Design the insulating block that locates one copper bar in a stack of mouldings. The bar is 100 x 10 mm, stands on edge, reaches 105 °C and must slide lengthwise as it warms. It is held between your block and the flat face of the next moulding.

Measure from the block's rear face, centred between the studs. The next moulding's face is 20 mm forward; a flat wall also backs your rear face. Both neighbours are 184 x 35 mm in outline, with a trough 3.5 mm deep between 2 mm lips along each 35 mm side, and yours should match. Two studs, 9 mm over their sleeves, pass 71 mm either side of centre and squeeze the stack with 3.75 kN each. That squeeze must not grip the bar.

The bar weighs 45 N and can push rearward with 3.3 kN in a fault. Material must be V-0. We use 90,000 a year.

The bar lies in a notch 10.5 mm deep and 104 mm wide, cut into the front face. The lands on either side meet the next moulding first, so the studs squeeze the lands and leave the bar 0.5 mm of play. Chamfers of 0.5 mm at both mouths help it in.

That leaves 9.5 mm behind the bar. Solid, it would be thick and slow to cool, so it becomes a 2.5 mm floor over two rows of five cells. Their 1.5 mm ribs carry the fault push to the wall behind. Deeper cells around the studs leave 15.5 mm bosses with 9.5 mm bores, a close fit on the sleeves that keeps the stack in line.

PBT-GF30 V0 stands the heat and keeps its size in damp air. At 90,000 a year the mould should be simple: all features draw along the bores, with the notch in one half and the cells in the other, so no slides are needed.

CAD program (FreeCAD, mm):

```python
"""Slot block."""

import FreeCAD as App
import Part
from FreeCAD import Vector
from math import atan2, copysign, cos, pi, radians, sin, sqrt, tan

WIDTH, THICK = 184, 35
BLOCK = 20
TROUGH, LIP, LIP_DRAFT = 3.5, 2, 5
WAIST = WIDTH - 2 * TROUGH
WALL = 2.5
DRAFT = 0.75
ROOT_RADIUS = 0.7
CELLS, SLOT_ROWS, CELL_RIB, CELL_CORNER = 5, 2, 1.5, 1.2  # ribbed coring behind the slot walls
BAR_WIDTH, BAR_THICK = 100, 10
SLOT_LENGTH, SLOT_DEPTH, SLOT_LEAD_IN = BAR_WIDTH + 4, BAR_THICK + 0.5, 0.5
CELL_PITCH = (SLOT_LENGTH + CELL_RIB) / CELLS
RIB = 2
TUNNEL = 15.5
STUD_PITCH = 142
SLEEVE = 9
BORE, LEAD_IN = SLEEVE + 0.5, 0.5  # passes the sleeved stud

ORIGIN = Vector(0, 0, 0)
X_DIR, Y_DIR, Z_DIR = Vector(1, 0, 0), Vector(0, 1, 0), Vector(0, 0, 1)


def block_section(x):
    """Outline of the block at height x, with the troughs between the two lips along each edge."""
    inset = x * tan(radians(DRAFT))
    slope = tan(radians(LIP_DRAFT))
    lip = THICK / 2 - LIP + inset / cos(radians(LIP_DRAFT))
    corner = [
        (WIDTH / 2 - inset, THICK / 2 - inset),
        (WIDTH / 2 - inset, lip - inset * slope),
        (WAIST / 2 - inset, lip - (TROUGH + inset) * slope),
    ]
    points = [Vector(x, y, z) for y, z in corner]
    points += [Vector(x, y, -z) for y, z in reversed(corner)]
    points += [Vector(x, -y, -z) for y, z in corner]
    points += [Vector(x, -y, z) for y, z in reversed(corner)]
    return Part.makePolygon(points + points[:1])


def plain_block():
    return Part.makeLoft([block_section(0), block_section(BLOCK)], True, True)


def outline(arcs, x):
    """Closed wire at height x through arcs (y, z, radius, start, end), joined by lines and drawn in by the draft."""
    inset = x * tan(radians(DRAFT))
    runs = []
    for y, z, radius, start, end in arcs:
        r = radius - copysign(inset, end - start)
        runs.append([Vector(x, y + r * cos(a), z + r * sin(a)) for a in (start, (start + end) / 2, end)])
    edges = []
    for run, following in zip(runs, runs[1:] + runs[:1]):
        edges.append(Part.Arc(*run).toShape())
        if run[2].distanceToPoint(following[0]) > 1e-6:
            edges.append(Part.LineSegment(run[2], following[0]).toShape())
    return Part.Wire(edges)


def pocket(arcs, depth):
    """Drafted hollow with a rounded floor, `depth` behind its mouth."""
    hollow = Part.makeLoft([outline(arcs, 0), outline(arcs, depth)], True, True)
    return hollow.makeFillet(ROOT_RADIUS, [e for e in hollow.Edges if e.CenterOfMass.x > depth - 1e-3])


def bar_cell(row):
    """Mouth of a cell behind the bar, centred on the origin."""
    y = (CELL_PITCH - CELL_RIB) / 2 - CELL_CORNER
    z = (row - CELL_RIB) / 2 - CELL_CORNER
    return [
        (y, -z, CELL_CORNER, -pi / 2, 0),
        (y, z, CELL_CORNER, 0, pi / 2),
        (-y, z, CELL_CORNER, pi / 2, pi),
        (-y, -z, CELL_CORNER, pi, 3 * pi / 2),
    ]


def stud_cell(reach):
    """Mouth of a cell beside a stud at the origin, from the ribs out to y = reach."""
    near = CELL_RIB / 2 + CELL_CORNER
    y = reach - CELL_CORNER
    z = THICK / 2 - WALL - CELL_CORNER
    boss = TUNNEL / 2
    far = sqrt((boss + CELL_CORNER) ** 2 - near ** 2)  # corner rounds touching both rib and boss
    low, high = atan2(near, far), atan2(far, near)
    return [
        (y, near, CELL_CORNER, -pi / 2, 0),
        (y, z, CELL_CORNER, 0, pi / 2),
        (near, z, CELL_CORNER, pi / 2, pi),
        (near, far, CELL_CORNER, pi, pi + high),
        (0, 0, boss, high, low),
        (far, near, CELL_CORNER, pi + low, 3 * pi / 2),
    ]


def bores(x, length):
    """The two stud bores from the face at x: a lead-in, then narrowing to BORE over `length`."""
    mouth = BORE / 2 + abs(length) * tan(radians(DRAFT))
    direction = Vector(copysign(1, length), 0, 0)
    cones = []
    for y in (-STUD_PITCH / 2, STUD_PITCH / 2):
        base = Vector(x, y, 0)
        cones.append(Part.makeCone(mouth, BORE / 2, abs(length), base, direction))
        cones.append(Part.makeCone(mouth + LEAD_IN, mouth - LEAD_IN, 2 * LEAD_IN, base, direction))
    return cones


floor = BLOCK - SLOT_DEPTH

# notch for the bar
half = SLOT_LENGTH / 2
half_top = half + SLOT_DEPTH * tan(radians(DRAFT))
notch = Part.Face(Part.makePolygon([
    Vector(floor, -half, -THICK / 2),
    Vector(BLOCK, -half_top, -THICK / 2),
    Vector(BLOCK, half_top, -THICK / 2),
    Vector(floor, half, -THICK / 2),
    Vector(floor, -half, -THICK / 2),
])).extrude(Vector(0, 0, THICK))
block = plain_block().cut(notch)
block = block.makeChamfer(SLOT_LEAD_IN, [
    e for e in block.Edges
    if abs(e.CenterOfMass.x - floor) < 1e-3 and e.Length > BAR_WIDTH
])

# cells behind the bar
row = (THICK - 2 * WALL + CELL_RIB) / SLOT_ROWS
hollow = pocket(bar_cell(row), floor - WALL)
behind_bar = [
    hollow.translated(Vector(0, (i - (CELLS - 1) / 2) * CELL_PITCH, (j - (SLOT_ROWS - 1) / 2) * row))
    for i in range(CELLS)
    for j in range(SLOT_ROWS)
]

# cells round the studs
stud = STUD_PITCH / 2
inner = pocket(stud_cell(stud - SLOT_LENGTH / 2 - RIB), BLOCK - WALL)
outer = pocket(stud_cell(WAIST / 2 - WALL - stud), BLOCK - WALL)
round_studs = []
for cell, y in ((inner, -stud), (outer, stud)):
    round_studs += [
        cell.translated(Vector(0, y, 0)),
        cell.mirror(ORIGIN, Z_DIR).translated(Vector(0, y, 0)),
        cell.mirror(ORIGIN, Y_DIR).translated(Vector(0, -y, 0)),
        cell.rotated(ORIGIN, X_DIR, 180).translated(Vector(0, -y, 0)),
    ]

block = block.cut(behind_bar + round_studs)
block = block.cut(bores(0, BLOCK - WALL) + bores(BLOCK, -WALL))

result = block
Part.show(result)
```
